Inside a vacuum pump's hollow rotor, this fixed part holds the upper magnetic bearing and a dry backup bearing. Heights are in mm from the top face of the motor column.

- Column: 64 outside, 49.93 bore, four M3 threads on a 57 circle. The motor's core fills the bore up to -3; its winding, 42 across, rises to 5.
- Shaft: 16.6 diameter, through the middle; its 30 mm flange has its underside at 43.
- Fixed magnets: three rings 22 x 28 x 4, stacked from 25.2. They are pushed up with about 50 N.
- Rotating parts around them: 31 bore from 22, 29 bore from 25. Lower down, the rotor's bore is 66 and its roof is at 21.5.
- Backup bearing: 17 x 26 x 5. Between it and its circlip goes a washer, 22 x 25.8 x 0.5, which keeps the circlip's lugs off the inner ring. It must catch the shaft before anything else touches.
- With the lower bearing removed, the shaft may drop 0.5, and then presses down with an estimated 175 N.
- Backing vacuum, up to 100 °C.
- Yearly need: 1,500.

Two bearings have to share one axis with the motor column, so I turn their seats and the locating spigot in one piece. It is 6061-T6: magnetic steel would disturb the magnets.

The spigot is 49.91 mm, 0.02 under the column's bore. A 64 mm flange takes four M3 screws and clears the rotor by 1 mm. The hollow underneath is 44 mm wide and 7 mm high, which clears the winding.

A post carries the magnets on a 21.96 mm seat, and an M22 x 1 thread above takes a nut that holds them down. The post ends at 42.5 mm, so a dropped shaft lands on it after 0.5 mm. At the thread relief the section is 90 mm², and 175 N gives only 2 MPa. Below the magnets the post widens into a cone, where bending is greatest.

The backup bearing goes in from below, against a shoulder that touches only its outer ring, with a circlip groove under it. It leaves the shaft 0.2 mm; the post's 17.6 mm bore leaves 0.5, so the bearing touches first.

The part in OpenSCAD (millimetres):

```openscad
// Carrier.

$fn = 96;

POST_THREAD = [22, 1];
M3_CLEAR = 3.4;
CLOSE = 0.02;
FIT = 0.04;
SHRINK = 0.07;
N6 = 0.01;
COLUMN_D = 64;
COLUMN_Z = 112;
MOTOR_D = 50;
CARTRIDGE_D = 44;
MOTOR_SEAT = MOTOR_D - SHRINK;  // the column's bore: the motor drops into it at 100 C, and stays tight in a bake-out
CARRIER_BOLTS = circle_of(57, 4, 45);
MAGNETS = 3;
MAGNET_Z = 137;
MAGNET_H = 4;
MAGNET_OFFSET = 0.2;
FIXED_MAGNET = [22, 28];
CARRIER_SPIGOT = 2.5;
CARRIER_FLANGE = 6;
CAP_H = 11;
CONE_H = 18;
CAVITY_H = 7;
POST_H = 42.5;
POST_BORE = 17.6;
POST_SEAT_D = 27.5;
BACKUP_D = 26;
BACKUP_W = 5;
BACKUP_Z = 10.5;
CIRCLIP_D = 27.2;
CIRCLIP_SLOT = 1.3;
WASHER_T = 0.5;
WASHER_Z = BACKUP_Z - WASHER_T;
POST_SEAT_Z = MAGNET_Z + MAGNET_OFFSET - COLUMN_Z;
POST_RELIEF = [20.6, 2];
POST_NUT_Z = POST_SEAT_Z + MAGNETS * MAGNET_H;
CARRIER = section([
    [CARTRIDGE_D, -CARRIER_SPIGOT],
    [MOTOR_SEAT - CLOSE, -CARRIER_SPIGOT, 0.3],
    [MOTOR_SEAT - CLOSE, 0],
    [COLUMN_D, 0, 0.3],
    [COLUMN_D, CARRIER_FLANGE, 0.3],
    [MOTOR_D, CARRIER_FLANGE],
    [MOTOR_D, CAP_H],
    [MOTOR_D - 2 * (CONE_H - CAP_H), CONE_H],
    [POST_SEAT_D, CONE_H],
    [POST_SEAT_D, POST_SEAT_Z],
    [FIXED_MAGNET[0] - FIT, POST_SEAT_Z],
    [FIXED_MAGNET[0] - FIT, POST_NUT_Z - POST_RELIEF[1]],
    [POST_RELIEF[0], POST_NUT_Z - POST_RELIEF[1]],
    [POST_RELIEF[0], POST_NUT_Z],
    [POST_THREAD[0], POST_NUT_Z],
    [POST_THREAD[0], POST_H, 0.6],
    [POST_BORE, POST_H, 0.3],
    [POST_BORE, BACKUP_Z + BACKUP_W + 1],
    [BACKUP_D - 3, BACKUP_Z + BACKUP_W + 1],
    [BACKUP_D - 3, BACKUP_Z + BACKUP_W],
    [BACKUP_D - N6, BACKUP_Z + BACKUP_W],
    [BACKUP_D - N6, CAVITY_H, 0.3],
    [CARTRIDGE_D, CAVITY_H]
]);
eps = 0.01;

// The point at a distance c from corner p, on the edge to q.
function toward(p, q, c) =
    let (share = c / norm([(q[0] - p[0]) / 2, q[1] - p[1]]))
    [p[0] + (q[0] - p[0]) * share, p[1] + (q[1] - p[1]) * share];

// A turned piece as [diameter, z]: along the bottom, up the outside, down the bore. A third number is a chamfer.
function section(points) =
    let (n = len(points))
    [for (k = [0 : n - 1])
        let (p = points[k])
        each len(p) == 3
            ? [toward(p, points[(k + n - 1) % n], p[2]), toward(p, points[(k + 1) % n], p[2])]
            : [p]];

function polar(r, angle) = [r * cos(angle), r * sin(angle)];

function circle_of(d, count, start = 0) =
    [for (k = [0 : count - 1]) polar(d / 2, start + 360 * k / count)];

module revolved(contour) {
    rotate_extrude()
        polygon([for (p = contour) [p[0] / 2, p[1]]]);
}

module ring(bore, outside, z0, z1) {
    revolved([[bore, z0], [outside, z0], [outside, z1], [bore, z1]]);
}

// A turned piece with holes right through it.
module drilled(contour, places, d) {
    low = min([for (p = contour) p[1]]);
    high = max([for (p = contour) p[1]]);
    difference() {
        revolved(contour);
        for (place = places)
            translate([place[0], place[1], low - eps])
                cylinder(d = d, h = high - low + 2 * eps);
    }
}

difference() {
    drilled(CARRIER, CARRIER_BOLTS, M3_CLEAR);
    ring(POST_BORE, CIRCLIP_D, WASHER_Z - CIRCLIP_SLOT, WASHER_Z);
}
```
